Please close off the end of a toy transmitter's whip antenna so that it cannot poke an eye. The whip is C45 steel wire, 1.6 mm in diameter, finished and lacquered before it comes to you. It ends in a concentric head 2.6 mm across and 1 mm long.

Measure from the end of the head, back along the wire: the head takes the first 1 mm, and plain wire follows for more than 150 mm. You may cover up to 10 mm of it. Beyond the end there is room for 20 mm.

A child may pull with 70 N along the whip. The tip must stay on, since it is small enough to swallow, and it must not rely on glue. It should be red, to be seen easily. We build 200,000 a year, one on each.

A pushed-on cap would have to stretch over the head and could come off the same way. I mould the tip round the finished whip instead, so the plastic closes behind the head.

The head's shoulder offers 0.785 x (2.6² - 1.6²) = 3.3 mm² of bearing. At 70 N that is 21 MPa, which ABS can take. Below the head, 6 mm of plastic surrounds the wire and backs the shoulder.

The tip is 4.6 mm in diameter, which leaves 1.5 mm round the wire and about 0.9 mm round the head. It is 9.7 mm long, with 2.7 mm of solid plastic over the steel, and its end is rounded by 1.8 mm. The mould parts along the axis, and its halves close on the wire to seal the lower end. The red is in the plastic, so it cannot chip off.

CAD program (FreeCAD, mm):

```python
"""Antenna tip. z = 0 is its lower end, 7 mm back along the wire from the end of the head; +z points outward, along the whip."""

import FreeCAD as App
import Part
from FreeCAD import Vector

ANTENNA_D = 1.6
TIP_D = 4.6
TIP_L = 9.7
TIP_GRIP = 7
ANTENNA_HEAD_D, ANTENNA_HEAD_H = 2.6, 1  # the rigid tip is moulded round it: 21 MPa at a pull of 70 N


def spun(profile):
    """A profile of (r, z) revolved about z."""
    points = [Vector(r, 0, z) for r, z in profile]
    face = Part.Face(Part.makePolygon(points + points[:1]))
    return face.revolve(Vector(0, 0, 0), Vector(0, 0, 1), 360)


r, head, neck = TIP_D / 2, ANTENNA_HEAD_D / 2, TIP_GRIP - ANTENNA_HEAD_H
tip = spun([(ANTENNA_D / 2, 0), (r, 0), (r - 0.15, TIP_L), (0, TIP_L), (0, TIP_GRIP), (head, TIP_GRIP), (head, neck), (ANTENNA_D / 2, neck)])
rim = [e for e in tip.Edges if isinstance(e.Curve, Part.Circle) and e.CenterOfMass.z > TIP_L - 0.01]
tip = tip.makeFillet(1.8, rim)

result = tip
Part.show(result)
```
